- Backs the leading edge of a tail panel, where the upper and lower skins, each 0.3 mm thick, meet in a seam that has almost no area of its own.
- Datum: the leading edge at the root. The edge is straight, swept back 9.2° from square to the ribs.
- The section is symmetric and 10.4% thick, with a chord of 271 mm at the root and 153 mm at 530 mm span.
- End ribs leave the span from 3 to 527 mm free.
- Foam linings behind the skins begin 14 mm behind the edge.
- Air pressure on the nose is about 500 Pa at 100 km/h.
- 60 a year, for left and right panels.

The skins touch only on their cut edges, so the joint needs something behind it that both can be glued to. Pressure is slight, about 2.5 N over the whole edge; glue area and fit matter more than strength. Rigid foam, milled on the router, gives a curved nose at little weight.

The strip is 529 mm long and 5 mm deep from its flat back to its nose. The back lies on the router's bed while the rounded side is cut. That depth makes it about 10 mm high at the root and 7.5 mm at the tip, so each skin gets a land several millimetres wide beyond the seam. It stays well ahead of the linings.

The outline leaves 0.12 mm for glue. As the section is symmetric, the same strip turned round fits the other panel.

CAD program (build123d, mm):

```python
"""Tail nose strip."""

import math
from functools import cache
from build123d import *

SEAM = 0.09  # half the glue line between two shells
BOND = 0.12  # glue line between a skin and its frame or rib
THIN_PLY = 3
SKIN = 0.3  # on a liner or a core
LINER = 3
LINER_NOSE = 8
NOSE_STRIP = 5
WING_FOIL = (0.085, -0.045)  # height above and below the chord, as a part of it
CHORD, WING_ROOT, WING_JOINT, JOINT_GAP = 420, 45, 1085, 0.9
INNER_LENGTH = WING_JOINT - JOINT_GAP - WING_ROOT
INNER_WING = ((0, 0, CHORD), (INNER_LENGTH, 0, CHORD))
OUTER_WING = ((0, 0, CHORD), (655, -38, 347), (1130, -227, 132))
OUTER_RIBS = dict(A=0, B=170, C=335, D=475, E=615, F=800, G=980, H=1127.15)
RUDDERVATOR = dict(hinge=0, heights=(0, 0), chords=(82, 50), wedge=5.7, length=530, lugs=(99.5, 445), horn=105)
SHROUD = 6
TAIL_FOIL = (0.052, -0.052)
TAIL = ((0, 189, 271), (RUDDERVATOR["length"], 103, 153))
TAIL_RIBS = dict(A=0, B=54, C=117, D=290, F=527.15)
X, Y, Z = Vector(1, 0, 0), Vector(0, 1, 0), Vector(0, 0, 1)


def facing(origin, z_dir, x_dir=None):
    return Plane(origin, x_dir=x_dir, z_dir=z_dir).location


def rib_at(y):
    return facing((0, y, 0), -Y, X)


def block(x0, x1, y0, y1, z0, z1):
    return Solid.make_box(x1 - x0, y1 - y0, z1 - z0, Plane((x0, y0, z0)))


def closed(a, b):
    """A face between two curves that run the same way."""
    return Face(Wire([a, b, *(Edge.make_line(a @ t, b @ t) for t in (0, 1) if (a @ t - b @ t).length > 1e-6)]))


def aerofoil(row, high, end=None, inset=0):
    """One side of a NACA four-digit section from its leading edge back to x = end. Inside a liner, it starts further aft."""
    y, nose, chord = row[:3]
    side, last = math.copysign(1, high), 1 if end is None else (nose - end) / chord
    first = LINER_NOSE / chord * (inset > LINER)

    def height(u):
        return abs(high) * chord * (2.969 * u ** 0.5 - 1.26 * u - 3.516 * u ** 2 + 2.843 * u ** 3 - 1.015 * u ** 4) + 0.25 * u
    points = [] if first else [Vector(nose - inset, y, side * SEAM)]
    for k in range(len(points), 15):
        u = (first ** 0.5 + (last ** 0.5 - first ** 0.5) * k / 14) ** 2
        slope = (height(u + 1e-6) - height(u)) / 1e-6 / chord
        inward = inset / math.hypot(1, slope)
        points.append(Vector(nose - u * chord - inward * slope * (k < 14), y, side * (SEAM + height(u) - inward)))
    return points


def foil_curve(points):
    return Edge.make_spline(points, parameters=list(range(len(points))))


def panel_points(rows, y, high, end, inset=0):
    a, b = rows[-2:] if y > rows[-2][0] else rows[:2]
    return [p + (q - p) * ((y - a[0]) / (b[0] - a[0])) for p, q in zip(aerofoil(a, high, end, inset), aerofoil(b, high, end, inset))]


def rib_outline(rows, foil, y, end, inset=SKIN + BOND):
    return closed(*(foil_curve([Vector(p.X, p.Z) for p in panel_points(rows, y, high, end, inset)]) for high in foil))


def skin_end(surface):
    return surface["hinge"] + SHROUD


def leading_edge(rows, y):
    return Vector(panel_points(rows, y, WING_FOIL[0], None)[0].X, y)


def strip_place(rows, start, stop):
    """The flat back of a nose strip: y runs along the leading edge, z forward."""
    along = (leading_edge(rows, stop) - leading_edge(rows, start)).normalized()
    return facing(leading_edge(rows, start) - along.cross(Z) * (SKIN + BOND + NOSE_STRIP) + along * NOSE_STRIP * abs(along.X / along.Y) * 1.1, along.cross(Z), -Z)


def make_nose_strip(rows, foil, end, start, stop):
    """Bonded in the nose of both skins, it laps their seam."""
    place = Plane(strip_place(rows, start, stop))
    length = math.floor(place.to_local_coords(leading_edge(rows, stop)).Y - BOND)
    with BuildPart() as strip:
        add(place.to_local_coords(Solid.make_loft([rib_outline(rows, foil, y, end).outer_wire().moved(rib_at(y)) for y in (start - BOND, stop)], ruled=True)))
        add(block(-30, 30, 0, length, 0, 2 * NOSE_STRIP), mode=Mode.INTERSECT)
    return strip.part


def strip_span(name):
    """The panel of a nose strip, and where it starts and stops."""
    kink, past_rib = OUTER_WING[1][0], THIN_PLY + BOND
    return dict(inner=(INNER_WING, past_rib, INNER_LENGTH - THIN_PLY), outer=(OUTER_WING, past_rib, kink), tip=(OUTER_WING, kink + 2 * BOND, OUTER_RIBS["H"]), tail=(TAIL, past_rib, TAIL_RIBS["F"]))[name]


@cache
def make_tail_nose_strip():
    rows, start, stop = strip_span("tail")
    return make_nose_strip(rows, TAIL_FOIL, skin_end(RUDDERVATOR), start, stop)


result = make_tail_nose_strip()
```
